A lead pot with a measuring chamber inside hangs under a hot cell's deck, and this part is what it stands on. The pot is 264 mm across with a flat base and weighs 166 kg; the chamber in it adds 6 kg. Four M12 threaded rods come down from the deck. Measured from the pot's axis they stand at ±145 mm across and ±70 mm in depth. Nuts on the rods underneath carry the part and set its height. The load is steady, the place dry and indoors behind cabinet doors. Nothing else comes near it. We need 20 a year.

A flat plate on four nuts is enough: S235, cut by laser and painted, with nothing to weld or bend.

The outline follows the pot and the rods. At 280 mm deep it carries the whole 264 mm base with 8 mm to spare front and back. At 330 mm wide it leaves 20 mm from each rod's centre to the edge. Corners have a 20 mm radius. The four 13.5 mm holes give the M12 rods room when the plate is offered up with its load.

It is 10 mm thick. The weight is 172 × 9.81 = 1,690 N, spread over the pot's base between rods 290 mm apart, which bends the middle with about 75 N m. Across 280 mm of width that is 16 MPa, so the plate stays flat under the pot.

The model, in build123d:

```python
"""Pot plate."""

import math
from functools import cache
from build123d import *

POT_PLATE = (330, 280, 10)
POT_RODS = (290, 140)
CLEAR = {2.5: 2.9, 3: 3.4, 4: 4.5, 5: 5.5, 6: 6.6, 8: 9, 10: 11, 12: 13.5}
SIDES = (-1, 1)
CUT = Mode.SUBTRACT


def corners(w, h):
    return [(s * w / 2, t * h / 2) for s in SIDES for t in SIDES]


def outline(points):
    """A face through (x, y) corners; (x, y, r) is rounded."""
    runs = []
    for k, p in enumerate(points):
        b = Vector(p[:2])
        u, v = ((Vector(q[:2]) - b).normalized() for q in (points[k - 1], points[(k + 1) % len(points)]))
        if len(p) > 2 and p[2]:
            half = math.radians(u.get_angle(v)) / 2
            runs.append([b + u * p[2] / math.tan(half), b + (u + v).normalized() * p[2] * (1 / math.sin(half) - 1), b + v * p[2] / math.tan(half)])
        else:
            runs.append([b])
    edges = []
    for run, after in zip(runs, runs[1:] + runs[:1]):
        if len(run) > 1:
            edges.append(Edge.make_three_point_arc(*run))
        if (after[0] - run[-1]).length > 1e-6:
            edges.append(Edge.make_line(run[-1], after[0]))
    face = Face(Wire(edges))
    return face if face.normal_at().Z > 0 else -face


def oblong(x0, y0, x1, y1, r=0):
    return outline([(x0, y0, r), (x1, y0, r), (x1, y1, r), (x0, y1, r)])


def square(w, h=None, r=0, at=(0, 0), turn=0):
    return Pos(*at) * Rot(0, 0, turn) * oblong(-w / 2, -(h or w) / 2, w / 2, (h or w) / 2, r)


def disc(d, at=(0, 0)):
    return Pos(*at) * Face(Wire.make_circle(d / 2))


def layer(face, start, end, plane=Plane.XY, mode=Mode.ADD):
    """Extrudes a sketch between two heights over its plane."""
    extrude(plane.offset(start) * face, end - start, dir=plane.z_dir, mode=mode)


def pierce(faces, start, end, plane=Plane.XY):
    """Openings that the laser cuts."""
    add([Solid.extrude(plane.offset(start) * f, plane.z_dir * (end - start)) for f in faces], mode=CUT)


@cache
def make_pot_plate():
    with BuildPart() as part:
        layer(square(*POT_PLATE[:2], 20), -POT_PLATE[2], 0)
        pierce([disc(CLEAR[12], at) for at in corners(*POT_RODS)], -POT_PLATE[2], 0)
    return part.part


result = make_pot_plate()
```
